Solder wire is drawn from a reel of up to 1 kg, with a bore of 11 mm or more and a width of up to 80 mm, which must turn freely on this spindle and be changed by hand without tools. The spindle stands on the flat face of an 18 mm collar, through whose centre an M5 screw projects 9 mm, and points forward and 30° upward on a moving robot head. We need 600 a year, for indoor use.

The upward tilt does half the work: gravity draws the reel back against the collar with 10 x sin 30° = 5 N, so nothing has to be undone at the front to change it.

I use 10 mm bright bar of 6061, whose drawn surface is already smooth and round enough for a reel to turn on. It is faced to 91 mm, which leaves 11 mm beyond the widest reel, and anodised against wear. The front edge has a 1 mm chamfer so the reel's bore finds its way on.

The rear end has an M5 thread 12 mm deep, enough for the 9 mm of screw, and its flat face seats on the collar. The front end is tapped alike.

Across the spindle the reel weighs 8.7 N. Even at the very tip that is 8.7 x 91 = 790 N mm, under 9 MPa at the tapped root.

CAD program (build123d, mm):

```python
"""Reel spindle, drawn upright: its rear end, which seats on the collar, is at z = 0, and its front end is up."""

import math
from functools import cache
from build123d import *

UP = (0, 0, 1)
DOWN = (0, 0, -1)
RIGHT = (1, 0, 0)
AFT = (0, 1, 0)
CUT = Mode.SUBTRACT


def on(x, y, z, out=UP):
    """A place on a face, its z pointing out of the material: for a hole, and for the screw in it."""
    return Location(Plane((x, y, z), x_dir=AFT if abs(out[0]) == 1 else RIGHT, z_dir=out))


SPINDLE_D = 10
SPINDLE_L = 91
SPINDLE_TAP = 12


def outline(*corners):
    """A face through corners (x, y) or (x, y, radius)."""
    points, path = [Vector(c[0], c[1]) for c in corners], []
    for k, corner in enumerate(corners):
        p = points[k]
        a, b = (points[k - 1] - p).normalized(), (points[(k + 1) % len(points)] - p).normalized()
        half, r = math.acos(max(-1, a.dot(b))) / 2, sum(corner[2:])
        path.append([p + a * (r / math.tan(half)), p + (a + b).normalized() * (r / math.sin(half) - r), p + b * (r / math.tan(half))] if r else [p])
    edges = []
    for this, following in zip(path, path[1:] + path[:1]):
        if len(this) == 3:
            edges.append(Edge.make_three_point_arc(*this))
        if (following[0] - this[-1]).length > 1e-6:
            edges.append(Edge.make_line(this[-1], following[0]))
    face = Face(Wire(edges))
    return face if face.normal_at().Z > 0 else -face


def holes(places, d, depth):
    with Locations(*places):
        Cylinder(d / 2, depth, align=(Align.CENTER, Align.CENTER, Align.MAX), mode=CUT)


def turned(*profile, mode=Mode.ADD):
    """Revolves (diameter, z) corners about z."""
    revolve(Plane.XZ * outline(*[(c[0] / 2, *c[1:]) for c in profile]), Axis.Z, mode=mode)


@cache
def make_reel_spindle():
    with BuildPart() as part:
        turned((0, 0), (SPINDLE_D, 0), (SPINDLE_D, SPINDLE_L - 1), (SPINDLE_D - 2, SPINDLE_L), (0, SPINDLE_L))
        holes([on(0, 0, 0, DOWN), on(0, 0, SPINDLE_L)], 5, SPINDLE_TAP)
    return part.part


result = make_reel_spindle()
```
